- Job: the side plate away from the motors in a robot arm's upper arm. It swings on the shoulder shaft and holds the elbow shaft.
- Datum: shoulder axis; u toward the elbow, v across.
- Shoulder (0, 0): plain bush, 10 outside, pressed in from the outer face.
- Elbow (220, 0): shaft end in a metal cup 20 across, 3.5 deep, M5 screw.
- 8 mm cross ties, M4: (59.5, ±49), (165, ±44). Sensor posts, the same size: (111, ±11).
- Spring post inside at (-10.5, 52.5), M5 screw from outside; 43 N pull, 23 mm off the inner face.
- A hex key must pass to motor screws near (68.5, ±31) and (127, ±31), which shift 5 mm along u.
- Cable clip, M3, at (85, -13).
- Around the shoulder a fixed plate passes 1.25 mm from the outer face.
- Bending moment at the shoulder: 14 N m at most.
- Indoor use, 200 a year.

Strength hardly matters here. Even if this plate carried all 14 N m, the section through the first pair of key holes would see less than 2 MPa. Routed 6 mm ABS therefore does, and keeps the swinging weight down.

The ties set the outline. They stand at ±49 and ±44, so the plate tapers from 57 to 47 mm either side of the centre line, with round ends of 61 and 53.5 mm radius. Ties and posts sit in seats 1 mm deep in the inner face. The elbow's cup has a 20 mm seat, 3.5 deep.

The spring post's screw is the awkward one. It stands close to the rim, where a countersunk head would wedge the ABS open, and a fixed plate passes 1.25 mm away. A flat recess, 10 across and 2.5 deep, leaves a button head only 0.25 mm proud.

The key holes are 14 mm, so a screw can be reached wherever the motor stands in its travel.

CAD program (CadQuery, mm):

```python
"""Far upper arm plate."""

import cadquery as cq

UPPER_L = 220
CLEAR = {3: 3.4, 4: 4.5, 5: 5.3}
LEAD_IN = 0.4
PLATE_T = 6
SEAT = 1
SEAT_D = 8.1
INSIDE_R = 3
ROOT_R = 61
ELBOW_R = 53.5
UPPER_HALF = (57, 47)  # half the depth at shoulder and elbow
UPPER_SPACERS = [(u, side * v) for u, v in ((59.5, 49), (165, 44)) for side in (1, -1)]
FAR_HOLES, FAR_HOLE_D = [(u, side * 31) for u in (68.5, 127) for side in (1, -1)], 14  # for a key to the elbow motor
CUP_SEAT = 20
CUP_T = 3.5
BUSH_SEAT = 10
MODULE = 1.5
WHEEL_TEETH = 56
SENSOR_TEETH = 40
SENSOR_C = MODULE * (WHEEL_TEETH + SENSOR_TEETH) / 2
SENSOR_POSTS = [(37, -11), (37, 11)]
SPRING_HEAD = (-10.5, 52.5)
ANCHOR_RECESS = (10, 2.5)  # near the arm's rim the post's screw has a flat seat, as a sunk head would wedge it open
UPPER_CLIP = ((85, -13), -90, 10)

ELBOW_SENSOR = (UPPER_L - SENSOR_C, 0)


def link_outline(length, halves, radii, thickness):
    """The link's blank, with the cutter's radius in its inside corners."""
    root, end = halves
    blank = (
        cq.Workplane("XY")
        .polyline([(0, root), (0, -root), (length, -end), (length, end)])
        .close()
        .extrude(thickness)
    )
    for u, r in zip((0, length), radii):
        blank = blank.union(cq.Workplane("XY").center(u, 0).circle(r).extrude(thickness))
    return blank.edges("|Z").filter(lambda e: 0 < e.Center().x < length).fillet(INSIDE_R)


sensor_posts = [(ELBOW_SENSOR[0] - x, ELBOW_SENSOR[1] - y) for x, y in SENSOR_POSTS]

plate = link_outline(UPPER_L, UPPER_HALF, (ROOT_R, ELBOW_R), PLATE_T)

# Seats and screw holes for spacers and posts, and for the cup of the next joint's shaft.
plate = (
    plate.faces(">Z")
    .workplane(origin=(0, 0, 0))
    .pushPoints(UPPER_SPACERS + sensor_posts)
    .cboreHole(CLEAR[4], SEAT_D, SEAT)
    .pushPoints([(UPPER_L, 0)])
    .cboreHole(CLEAR[5], CUP_SEAT, CUP_T)
    .pushPoints(FAR_HOLES)
    .hole(FAR_HOLE_D)
    .pushPoints([SPRING_HEAD])
    .hole(CLEAR[5])
    .pushPoints([UPPER_CLIP[0]])
    .hole(3)
)

# bush seat, with a lead-in on the face at z = 0
plate = (
    plate.faces("<Z")
    .workplane(origin=(0, 0, 0))
    .cskHole(BUSH_SEAT, BUSH_SEAT + 2 * LEAD_IN, 90)
)

plate = plate.cut(
    cq.Workplane("XY")
    .center(*SPRING_HEAD)
    .circle(ANCHOR_RECESS[0] / 2)
    .extrude(ANCHOR_RECESS[1])
)

result = plate
```
